Both ends of a wooden pen's barrel need the same fitting: it carries the screw cap outside and a screwed-in section or end cap inside. Positions run outward from the barrel tube's end.

- Tube: bore 9.2 mm H7, brass, 0.56 mm wall.
- A loose trim ring must be clamped on the tube's end: floor 1.3 mm thick with a 9.3 mm hole, then a 9.75 mm recess up to 4 mm.
- The cap's thread is right-handed, two starts, lead 2.4 mm, 9.9 mm at the grooves and 9.2 mm at the crests, with grooves 0.4 mm wide at the floor and 60 degrees between their flanks. It reaches in to 4.2 mm.
- The inner parts have an M8 x 0.5 stub, 3.5 mm long, and seat at 10.5 mm on a shoulder at least 8.8 mm across.
- A 7.5 mm ink converter passes through.
- The cap is tightened to 0.5 Nm; at the tail this pulls the fitting outward.
- 400 a year, exposed to ink and sweat.

Glue could foul the bore, so the fitting is pressed in. The spigot is 9.25 mm h7 and 5.5 mm long, with at least 0.02 mm of interference. That gives about 15 MPa on 153 mm², or roughly 350 N at a friction of 0.15. The cap pulls with 0.5/(0.2 x 0.0097) = 260 N; a pull test must confirm the margin.

A 9.7 mm shoulder, 0.8 mm thick, clamps the trim ring. Beyond it an 8.9 mm relief lets the threading tool run out inside the ring's recess. The outer thread, 9.7 mm over 9 mm, runs from 4 to 9.4 mm.

The M8 hole is 5.5 mm deep, so the stub never bottoms, and has a countersunk mouth. Only 0.5 mm of wall is left under the outer thread's root. The through bore is 7.6 mm.

It is turned, tapped and threaded from C360 brass, then tumbled and blackened.

The model, in FreeCAD:

```python
"""Coupler. The trim ring covers the thread's relief, and the shoulder clamps it on the tube's end."""

from math import radians, tan

import FreeCAD as App
import Part
from FreeCAD import Vector

EDGE = 0.1  # broken edges
LEAD_IN = 0.2  # chamfer on what is pressed in
PRESS = 0.05
BARREL_TUBE_BORE = 9.2
BARREL_SPIGOT_D = BARREL_TUBE_BORE + PRESS
THREAD_D, THREAD_ROOT, PITCH, GROOVE_TIP, THREAD_ANGLE = 9.7, 9, 1.2, 0.4, 60
STARTS = 2
LEAD = PITCH * STARTS
THREAD_PLAY = 0.2  # on the diameter; the cap's threaded plastic part loses 0.07 of it when pressed into the cap
TRIM_L = 4
TRIM_FLANGE_L = 1.3
THREAD_END, COUPLER_END, LAND_D = 9.4, 10.5, 8.9
COUPLER_SPIGOT_L, COUPLER_BORE, TAPPED_L = 5.5, 7.6, 5.5  # the bore passes a 7.5 mm converter
SHOULDER_D, SHOULDER_L = THREAD_D, 0.8  # the coupler is pressed home on it, inside the trim ring
STUB_D = 8


def thread_grooves(floor_d, mouth_d, start, end, phase=0):
    """Single turns of the cap thread's groove, from start to end; one passes z = phase on the +x side."""
    half = GROOVE_TIP / 2
    flare = half + abs(mouth_d - floor_d) / 2 * tan(radians(THREAD_ANGLE / 2))
    path = Part.makeHelix(LEAD, LEAD, floor_d / 2)
    profile = Part.makePolygon([
        Vector(floor_d / 2, 0, -half), Vector(mouth_d / 2, 0, -flare),
        Vector(mouth_d / 2, 0, flare), Vector(floor_d / 2, 0, half),
        Vector(floor_d / 2, 0, -half),
    ])
    turn = Part.Wire(path.Edges).makePipeShell([profile], True, True)
    first, last = (int((z - phase) // PITCH) for z in (start, end))
    return [turn.translated(Vector(0, 0, phase + k * PITCH)) for k in range(first - STARTS, last + 2)]


threaded = True

outline = [
    (0, TRIM_FLANGE_L), (LAND_D / 2, TRIM_FLANGE_L), (LAND_D / 2, TRIM_L), (THREAD_D / 2, TRIM_L),
    (THREAD_D / 2, THREAD_END - (THREAD_D - LAND_D) / 2), (LAND_D / 2, THREAD_END),
    (LAND_D / 2, COUPLER_END), (0, COUPLER_END), (0, TRIM_FLANGE_L),
]
coupler = Part.Face(Part.makePolygon([Vector(r, 0, z) for r, z in outline])).revolve(
    Vector(0, 0, 0), Vector(0, 0, 1), 360
)
if threaded:
    for groove in thread_grooves(THREAD_ROOT, THREAD_D + THREAD_PLAY, TRIM_L, THREAD_END):
        coupler = coupler.cut(groove)

shoulder = Part.makeCylinder(SHOULDER_D / 2, SHOULDER_L, Vector(0, 0, TRIM_FLANGE_L))
spigot = Part.makeCylinder(
    BARREL_SPIGOT_D / 2, COUPLER_SPIGOT_L + TRIM_FLANGE_L, Vector(0, 0, -COUPLER_SPIGOT_L)
)
bottom_edge = min(spigot.Edges, key=lambda edge: edge.CenterOfMass.z)
spigot = spigot.makeChamfer(LEAD_IN, [bottom_edge])

stub_hole = Part.makeCylinder(STUB_D / 2, TAPPED_L, Vector(0, 0, COUPLER_END - TAPPED_L))
countersink = Part.makeCone(STUB_D / 2, STUB_D / 2 + EDGE, EDGE, Vector(0, 0, COUPLER_END - EDGE))
bore = Part.makeCylinder(COUPLER_BORE / 2, COUPLER_SPIGOT_L + COUPLER_END, Vector(0, 0, -COUPLER_SPIGOT_L))

result = coupler.fuse(shoulder).fuse(spigot).cut(stub_hole).cut(countersink).cut(bore)
Part.show(result)
```
